A driverless truck charges at a dock whose sprung contact presses sideways on this part, once for each pole. The contact is 80 mm long and 30 mm high; the truck may stop 100 mm off either way and stand 5 mm too high or low. The charging circuit is fused at 100 A at 48 V. The part lies in an insulating face 18 mm thick, and nothing may stand proud of that face where the contact slides along it. Two M6 screws from behind, 270 mm apart on the long centre line, enter the part by 7.4 mm; the current arrives at one of them. The two poles' centre lines are 88 mm apart. Make 300 a year.

The contact can touch anywhere within 80 + 200 = 280 mm by 30 + 10 = 40 mm. A strip of 316 × 42 mm covers that, and leaves 46 mm between the poles.

Copper carries the current with ease: 100 A over 42 × 8 mm is 0.3 A/mm². The thickness comes from the screws instead. They enter by 7.4 mm, so 8 mm gives them a full thread and keeps their ends 0.6 mm below the contact surface. The two holes are tapped M6 right through, so no screw head lies in the contact's way.

The strip is cut from 8 mm plate and needs no bending. Its corners have a radius of 6 mm, so that the pocket in the insulating face can be milled with an ordinary cutter.

The model, in CadQuery:

```python
"""Charge strip."""

import cadquery as cq

STRIP_SIZE = (316, 42, 8)
STRIP_STUDS = [(-135, 0), (135, 0)]

long, wide, t = STRIP_SIZE

result = (
    cq.Workplane("XY")
    .box(long, wide, t, centered=(True, True, False))
    .edges("|Z")
    .fillet(6)
    .faces(">Z")
    .workplane(origin=(0, 0, t))
    .pushPoints(STRIP_STUDS)
    .hole(6)
)
```
